Forty of these upright walls are needed a year; two of them, side by side, make one load-bearing girder in the front half of a rail cart for hot ladles. Measured in mm from the wheel axle's centre, the wall runs from an end plate 1,005 ahead to a bulkhead 2,760 behind and up to a deck plate 440 above, and may reach 250 below; it takes a bearing carrier with a round 370 spigot under a 400 flange, must let a 110 shaft be lifted in from below, and holds or passes a grease connection, M16 x 1.5, 350 ahead and 170 above. As a ladle lands, the axle pushes up with 215 kN, some of it for the cart's own weight, while 125 kN presses down at 250 ahead and again at 1,910 behind, and the girder's next support is 3,900 behind the axle.

The wall works as a deep beam, so I cut it from 12 mm S355 plate, 3,765 long and 670 high. The rear support takes 125 x (1,910 - 250) / 3,900 = 53 kN, which gives 106 kN m at the rear load. On the bare plate, without any help from flanges, that is 118 MPa.

The opening for the carrier is 373, which leaves 1.5 all round its spigot, so the carrier can be set in line before it is welded. A 140 slot runs from there to the lower edge and passes the 110 shaft with 15 on each side. Only a band 253 high is left above the opening. The front load bends it with 125 kN x 0.25 m = 31 kN m, or 243 MPa even if the carrier helped nothing, so 12 is enough there too.

The laser cuts outline, opening and slot in one go. The hole for the grease connection is tapped M16 x 1.5 afterwards.

The model, in FreeCAD:

```python
"""Front web. x runs rearward from the end plate's front face and y up from the floor, so the wheel axle's centre is at (1020, 325)."""

import math

import FreeCAD as App
import Part
from FreeCAD import Vector

THIN = 10
PLATE = 12
STOUT = 15
HEAVY = 30
CLEARANCE = 95
FRAME_TOP = 775
WEB_TOP = FRAME_TOP - THIN
BULKHEAD_X = 3780
GIRDER_W = 256
WHEEL_X, WHEEL_D, FLANGE_H = (1020, 4920), 600, 25
AXLE_Z = WHEEL_D / 2 + FLANGE_H
ROOT_GAP, SHOULDER = 1.5, 15  # the boss is the bearing carrier: it lies on the web by a milled shoulder, and its spigot has this gap all round
BOSS_D = 400
BOSS_Z = (GIRDER_W - PLATE - HEAVY) / 2
SLOT_W = 140
BOSS_SPIGOT = (BOSS_D - 2 * SHOULDER, GIRDER_W / 2 - BOSS_Z)
GREASE_WAY = (-350, 170)
GREASE_HOLES = [(x + GREASE_WAY[0], AXLE_Z + GREASE_WAY[1]) for x in WHEEL_X]

x0 = STOUT
x1 = BULKHEAD_X
axle = 0

# the bore opens into the slot, which runs down through the web's lower edge
bore_r = BOSS_SPIGOT[0] / 2 + ROOT_GAP
slot_x0 = WHEEL_X[axle] - SLOT_W / 2
slot_x1 = WHEEL_X[axle] + SLOT_W / 2
slot_top = AXLE_Z - math.sqrt(bore_r**2 - (SLOT_W / 2) ** 2)

outline = Part.makePolygon([
    Vector(slot_x1, slot_top, 0),
    Vector(slot_x1, CLEARANCE, 0),
    Vector(x1, CLEARANCE, 0),
    Vector(x1, WEB_TOP, 0),
    Vector(x0, WEB_TOP, 0),
    Vector(x0, CLEARANCE, 0),
    Vector(slot_x0, CLEARANCE, 0),
    Vector(slot_x0, slot_top, 0),
])
bore = Part.Arc(
    Vector(slot_x0, slot_top, 0),
    Vector(WHEEL_X[axle], AXLE_Z + bore_r, 0),
    Vector(slot_x1, slot_top, 0),
).toShape()

web = Part.Face(Part.Wire(outline.Edges + [bore])).extrude(Vector(0, 0, PLATE))
web = web.cut(Part.makeCylinder(16 / 2, PLATE, Vector(*GREASE_HOLES[axle], 0)))

result = web
Part.show(result)
```
